Fixed shaft for three rollers that are pressed up against the lower conductors of an overhead line.

- Datum: the middle of the shaft. Roller centres at 0 and 200 mm to each side.
- Each roller runs on two ball bearings of 25 mm bore. Tubular spacers fill the gaps between them. All slide on from one end.
- Two 6 mm side plates carry the shaft in 25 mm reamed holes. Their inner faces are 640 mm apart.
- Flat guide shoes cover the outside of both plates, 652 mm apart.
- Only the outer rollers touch conductors: 200 N each in normal travel, and 1000 N each if the lifting actuator pushes against its stop.
- The shaft does not turn. It is raised with the carriage, so mass counts.
- Rain and dust; 10 needed a year.

The bearings fix the outside at 25 mm, so the wall and the alloy are what I can choose. At the stop each outer roller bends the shaft with 1000 N × 123 mm = 123 N·m. A 2 mm wall has a section modulus of about 760 mm³, which gives 160 MPa. 7075-T6 yields near 500 MPa, so the thin tube is enough and saves weight on the moving carriage.

The outside is ground to 24.96 mm. The inner rings stand still under the load, so a sliding fit serves, and bearings and spacers go on by hand.

The length is 651.6 mm. The shaft fills both plates and keeps 0.4 mm of end play between the shoes. These shut it in, so it needs no thread, groove or cross hole. Both ends have 0.5 mm chamfers to lead the bearings on.

CAD program (CadQuery, mm):

```python
"""Lift shaft. A tube that lies in both side plates, shut in by the guide shoes.

It runs along z from one end at z = 0; the brief's datum, its middle, is at z = 325.8.
"""

import cadquery as cq

SHAFT_D = 25
ROLLER_SPAN = 640
LIFT_SHAFT_WALL = 2
LIFT_CHEEK = 6

SHAFT_PLAY, LIFT_SHAFT_LENGTH = 0.04, ROLLER_SPAN + 2 * LIFT_CHEEK - 0.4
outer = SHAFT_D - SHAFT_PLAY
bore = SHAFT_D - 2 * LIFT_SHAFT_WALL
length = LIFT_SHAFT_LENGTH
edge = 0.5

result = (
    cq.Workplane("XY")
    .circle(outer / 2)
    .extrude(length)
    .faces("<Z or >Z")
    .edges()
    .chamfer(edge)
    .cut(cq.Workplane("XY").circle(bore / 2).extrude(length))
)
```
